In a two-stage planetary gearhead this gear takes the torque from the first carrier to the three planets of the output stage. 3,000 a year.

Measure from the carrier's front face, forward. Behind that face the carrier, of 42CrMo4 at about 30 HRC, has a 9 H7 bore, 5 mm long. Where the bore ends, a 4 mm pip on the input sun runs against this gear's rear end, with 0.15 mm of play and some 3,400 rpm between them. The planets have 24 teeth of module 0.5 at 20 degrees and run 12 mm from the axis; their teeth reach from 4.4 to 20.4 mm. At 21.4 mm begins a bronze bush in the output shaft, 5 mm bore and 5 long, which steadies the free end. A hardened shim of about 0.5 mm goes between gear and bush, with 0.15 mm of play. The gear must be free to find its centre between the planets. It passes 4.1 N m steadily and 7.7 N m at the peak, both ways, in grease at up to 120 C.

A 12 mm centre distance with 24-tooth planets of module 0.5 leaves 24 teeth for the sun. Per planet the peak is 7.7 / (3 x 0.006) = 428 N on 16 mm of tooth, about 1,000 MPa of contact stress. That asks for hard flanks, so the gear is hobbed in 16MnCr5 and case-hardened.

The teeth run 20.75 mm from the carrier's face, past the planets at both ends, and stop at the shim. The shank and nose are both thinner than the 10.75 mm root, so the hob runs out freely.

The shank is 9.08 mm over its knurl and is pressed into the 9 mm bore. It is knurled soft and then case-hardened with the teeth and nose, as the knurl must bite into a carrier of 30 HRC and the input sun's pip runs on the shank's end. At the peak it passes 7.7 / 0.0045 = 1.7 kN at its surface over only 5 mm of length, where I trust a knurl more than a smooth press fit.

The nose is ground to 4.9 mm and is 5.5 long. Its 0.1 mm of play in the bush lets the sun settle between its planets.

The part in CadQuery (millimetres):

```python
"""Second sun. z = 0 is the carrier's front face, and forward is -z. The shank is knurled; it is drawn plain, at its size over the knurl."""

import math
import cadquery as cq

LEAD_IN = 0.4
B6003 = (17, 35, 10, 22.8)
FACE_X = -100
PILOT_H = 4
WEB_AT = B6003[2] - PILOT_H
WEB_L = 7
OUT_SHOULDER_AT = WEB_AT + WEB_L + B6003[2]
OUT_SHOULDER_L = 1
MODULE, PRESSURE_ANGLE = 0.5, 20
BACKLASH = 0.015
SUN_TEETH = 24
GEAR_D = MODULE * (SUN_TEETH + 2)
CAGE_L = 8
OUTPUT_W = 2 * CAGE_L
THRUST_T = 0.5
PLANET_PLAY = 0.1
STAGE_GAP = 0.8
FRONT_CHEEK = 5
OUT_REAR_CHEEK = 3
OUT_POCKET = OUTPUT_W + 2 * (THRUST_T + PLANET_PLAY)
SHANK_D = 9
KNURL_OVER = 0.08
BUSH_BORE = 5
BUSH_L = 5
BUSH_PROUD = 0.3
BUSH_RECESS = 0.7
NOSE_L = 5.5
SUN_SHIM_T, SUN_PLAY = 0.5, 0.15  # the shim is picked from 0.1 to 1.0, to leave the first stage 0.2 to 0.4 of end play
OUT_CARRIER_AT = OUT_SHOULDER_AT + OUT_SHOULDER_L + FRONT_CHEEK
OUT_END_AT = OUT_CARRIER_AT + OUT_POCKET + OUT_REAR_CHEEK
BUSH_AT = OUT_CARRIER_AT - BUSH_RECESS + BUSH_PROUD - BUSH_L
FIRST_CARRIER_X = FACE_X + OUT_END_AT + STAGE_GAP + FRONT_CHEEK
SUN_SHIM_X = FACE_X + BUSH_AT + BUSH_L + SUN_PLAY
SECOND_SUN_W = FIRST_CARRIER_X - FRONT_CHEEK - (SUN_SHIM_X + SUN_SHIM_T)


def polar(r, degrees):
    return r * math.cos(math.radians(degrees)), r * math.sin(math.radians(degrees))


def flank(teeth, radii, thicker):
    """Radius and half the tooth's angle along an involute flank."""
    pitch = MODULE * teeth / 2
    base = pitch * math.cos(math.radians(PRESSURE_ANGLE))
    involute = lambda r: math.tan(math.acos(min(base / r, 1))) - math.acos(min(base / r, 1))
    return [(r, math.degrees((math.pi * MODULE / 2 + thicker) / 2 / pitch + involute(pitch) - involute(r))) for r in radii]


def toothed(workplane, teeth, side, root, first=0):
    """Draws a gear's outline from one flank of three points, root to tip; the first tooth points at that angle."""
    step = 360 / teeth
    wp = workplane.moveTo(*polar(side[0][0], first - side[0][1]))
    for k in range(teeth):
        mid = first + k * step
        up = [polar(r, mid - half) for r, half in side]
        down = [polar(r, mid + half) for r, half in side[::-1]]
        wp = (
            wp.threePointArc(up[1], up[2])
            .threePointArc(polar(side[-1][0], mid), down[0])
            .threePointArc(down[1], down[2])
            .threePointArc(polar(root, mid + step / 2), polar(side[0][0], mid + step - side[0][1]))
        )
    return wp.close()


def spur_outline(workplane, teeth):
    pitch = MODULE * teeth / 2
    side = flank(teeth, (pitch - 0.75 * MODULE, pitch, pitch + MODULE), -BACKLASH)
    return toothed(workplane, teeth, side, pitch - 1.25 * MODULE)


NOSE_D = BUSH_BORE - 0.1  # lets the sun float between its planets

tooth_gaps = spur_outline(cq.Workplane("XY").circle(GEAR_D), SUN_TEETH).extrude(-SECOND_SUN_W)
gear = (
    cq.Workplane("XY")
    .circle(GEAR_D / 2)
    .extrude(-SECOND_SUN_W)
    .faces("<Z or >Z")
    .edges()
    .chamfer(0.3)
    .cut(tooth_gaps)
)

nose = (
    cq.Workplane("XY", origin=(0, 0, -SECOND_SUN_W))
    .circle(NOSE_D / 2)
    .extrude(-NOSE_L)
    .faces("<Z")
    .edges()
    .chamfer(LEAD_IN)
)

shank = (
    cq.Workplane("XY")
    .circle((SHANK_D + KNURL_OVER) / 2)
    .extrude(FRONT_CHEEK)
    .faces(">Z")
    .edges()
    .chamfer(LEAD_IN)
)

result = gear.union(nose).union(shank)
```
